This board carries six sprung brushes up and down two transformer columns and keeps their 220 V copper bar off earthed steel; 300 a year. Datum is its middle on the coil side, x across, z up. Guide blocks 40 wide sit at x ±205, each with four M5 on 28 × 40. Steel chain arms take M5 at ±157, z ±11, and pull up to 250 N together. The bar takes M4 at ±28 and ±130; its 16 mm terminal bush passes the middle. Brush holders centred at ±80 are clamped to the bar by M5 heads on 11 mm washers, ±24 from centre, and located by 4 mm dowels at ±36, outer ends raised 0.4°. At z 23 come M4 cam screws at 77.5, 91.5, 116 and 128 and dowels at 107.5 and 136.5; a cable clip takes M4 at −80, −23. Brushes push outward with up to 34 N. Travel is ±191 in 454 clear height.

The board must insulate, stay flat and hold dowels true, so it is 8 mm G10 glass-epoxy, routed to outline with the dowel holes reamed.

It is 450 long, flush with the outer sides of the guide blocks. At 60 high it can move 197 mm each way, 6 more than asked.

The brushes bend it most at the middle, where the bush hole leaves 43.8 mm of height: 17 N × 125 mm / 467 mm³ = 4.6 MPa, which is slight.

The holders must be clamped metal to metal on their bar, with no plastic in the joint to creep. Their screw heads and washers therefore lie free in 12.5 mm holes. The 4.02 mm dowel holes set each holder's slope: at 36 mm from its centre, 0.4° is 0.25 mm of height.

On the outer face the live M4 washers at ±130 stay over 19 mm from the earthed screw heads at ±157.

The part in OpenSCAD (millimetres):

```openscad
// Carriage board.

$fn = 96;

BOTH = [-1, 1];
CLEAR_4 = 4.5;
CLEAR_5 = 5.5;
DOWEL_SLIP = 4.02;
REG_LIMB_X = 80;
REG_GEAR_X = [87, 157];  // x of the two fixed switches that ride on the level cam's edges; the cam sits midway between them
ROD_X = 205;
BOARD_T = 8;
BOARD_H = 60;
GUIDE_W = 40;
GUIDE_SCREWS = [28, 40];
BOARD_L = 2 * ROD_X + GUIDE_W;
BOARD_R = 3;
BRUSH_BAR_SCREW_X = [28, 130];
HOLDER_SCREW_X = 24;
HOLDER_HOLE = 12.5;
HOLDER_LEAN = 0.4;
HOLDER_DOWEL_X = 36;
ARM_BOARD_X = 157;
ARM_BOARD_Z = 11;
TOP_BOLT_X = 55;
CAM_GAP = 15.5;
CAM_W = 28;
CAM_SCREW_Z = 23;
CAM_SCREW_PITCH = 14;
LEVEL_CAM_X = (REG_GEAR_X[0] + REG_GEAR_X[1]) / 2;
LEVEL_SCREW_PITCH = 12;
LEVEL_DOWEL_PITCH = 29;
BUSH_D = 16;
BUSH_PLAY = 0.2;
CARRIAGE_CLIP = [80, -23];  // screw of the brush lead's clip

function span(size, middle = 0) = [middle - size / 2, middle + size / 2];

function corners(size, middle = [0, 0]) =
    [for (i = BOTH, j = BOTH) [middle[0] + i * size[0] / 2, middle[1] + j * size[1] / 2]];

// A pair for each holder, on the face of the front (-1) or rear (1) board.
// The columns are wound in opposite hands, so their holders lean opposite ways.
function holder_points(s, x) =
    [for (k = BOTH, j = BOTH)
        let (lean = k * s * HOLDER_LEAN)
        [k * REG_LIMB_X + j * x * cos(lean), -j * x * sin(lean)]];

BRUSH_BAR_SCREWS = [for (s = BOTH, x = BRUSH_BAR_SCREW_X) [s * x, 0]];
GUIDE_SCREW_POINTS = [for (s = BOTH) each corners(GUIDE_SCREWS, middle = [s * ROD_X, 0])];
ARM_SCREWS = [for (i = BOTH, j = BOTH) [i * ARM_BOARD_X, j * ARM_BOARD_Z]];
CAM_X = TOP_BOLT_X + CAM_GAP + CAM_W / 2;
LEVEL_SCREWS = [for (x = span(LEVEL_SCREW_PITCH, LEVEL_CAM_X)) [x, CAM_SCREW_Z]];
LEVEL_DOWELS = [for (x = span(LEVEL_DOWEL_PITCH, LEVEL_CAM_X)) [x, CAM_SCREW_Z]];

function clip_screws(s) = [[s * CARRIAGE_CLIP[0], CARRIAGE_CLIP[1]]];
function cam_screws(s) = [for (x = span(CAM_SCREW_PITCH, -s * CAM_X)) [x, CAM_SCREW_Z]];

module holes(d, points) {
    for (p = points)
        translate(p)
            circle(d = d);
}

// Of the front (-1) or rear (1) board, by diameter.
module board_holes(s) {
    holes(DOWEL_SLIP, concat(holder_points(s, HOLDER_DOWEL_X), s < 0 ? LEVEL_DOWELS : []));
    holes(CLEAR_4, concat(BRUSH_BAR_SCREWS, clip_screws(s), cam_screws(s), s < 0 ? LEVEL_SCREWS : []));
    holes(CLEAR_5, concat(GUIDE_SCREW_POINTS, ARM_SCREWS));
    holes(HOLDER_HOLE, holder_points(s, HOLDER_SCREW_X));
}

module carriage_board(s) {
    translate([0, BOARD_T, 0])
        rotate([90, 0, 0])
            linear_extrude(height = BOARD_T)
                difference() {
                    offset(r = BOARD_R)
                        square([BOARD_L - 2 * BOARD_R, BOARD_H - 2 * BOARD_R], center = true);
                    board_holes(s);
                    circle(d = BUSH_D + BUSH_PLAY);
                }
}

carriage_board(-1);
```
